- Two of these plates hold the rear eye of an air cylinder to an upright post, one on either side; 400 a year.
- Datum: the cylinder's pin axis, x away from the post.
- The pin is 25 mm in diameter. The eye is 69.2 mm wide with a 25 mm radius, and must tilt between the plates. Its flange, 136 mm square, begins 30 mm from the pin's axis and tilts with it, in front of the plates' ends.
- The post is 63.5 mm square, with its front face at x = −45. Each side carries a welded pad 3.42 mm thick, 64 mm high, from x = −99 to −51. The lug sits on the pad.
- The cylinder pushes with up to 8.6 kN, shared by the two plates, at angles from 23° below level to 38° above.
- Outdoor dust; painted steelwork around it.

A flat S355 plate, 9.53 mm thick, is cut by laser and welded to the pad. The two pads hold the plates 70.3 mm apart, which leaves the eye about 1.1 mm of play.

The pin's pressure is 4.3 kN / (25 × 9.53) = 18 MPa. At the steepest push, 2.64 kN acts across the plate, 51 mm from the pad's edge. That is 135 N m on a section 52 mm deep: 32 MPa. The plate's size therefore leaves a wide margin.

The outer end is a 26 mm radius round the pin, which leaves 13.5 mm of metal beside the hole and clears the eye's flange by 4 mm at every tilt. The plate runs back to x = −93, so it laps 42 mm of the pad for its weld, and its rear corners are cut off by 6 mm. The laser cuts the hole at 24 mm, and it is bored and reamed to 25 mm through both plates after welding, so that the pin passes straight. The model shows it finished.

The model, in FreeCAD:

```python
"""Anchor lug."""

import math
import FreeCAD as App
import Part
from FreeCAD import Vector

PLATE = 9.53
POST = (63.5, 63.5, 4)
POST_X = 455
ANCHOR, ANCHOR_LUG_R = (532, 2500), 26
LUG_LAP = 48
MOUNT_PIN = 25


def lug_outline(centre, radius, *corners):
    """A plate with one round end: its corners run counter-clockwise, and tangents join the last and the first to the round."""
    middle = Vector(*centre)
    angles = []
    touches = []
    for corner, side in ((corners[-1], 1), (corners[0], -1)):
        away = Vector(*corner) - middle
        angle = math.atan2(away.y, away.x) + side * math.acos(radius / away.Length)
        angles.append(angle)
        touches.append(middle + Vector(math.cos(angle), math.sin(angle), 0) * radius)
    sides = Part.makePolygon([touches[1], *[Vector(*corner) for corner in corners], touches[0]])
    end = Part.Arc(Part.Circle(middle, Vector(0, 0, 1), radius), angles[0], angles[1]).toShape()
    return Part.Face(Part.Wire(sides.Edges + [end]))


reach = ANCHOR[0]
radius = ANCHOR_LUG_R
pin = MOUNT_PIN

back = POST_X + POST[1] / 2 - LUG_LAP - reach
outline = lug_outline((0, 0), radius, (back + 6, radius), (back, radius - 6), (back, 6 - radius), (back + 6, -radius))
lug = outline.extrude(Vector(0, 0, PLATE))
lug = lug.cut(Part.makeCylinder(pin / 2, PLATE))

result = lug
Part.show(result)
```
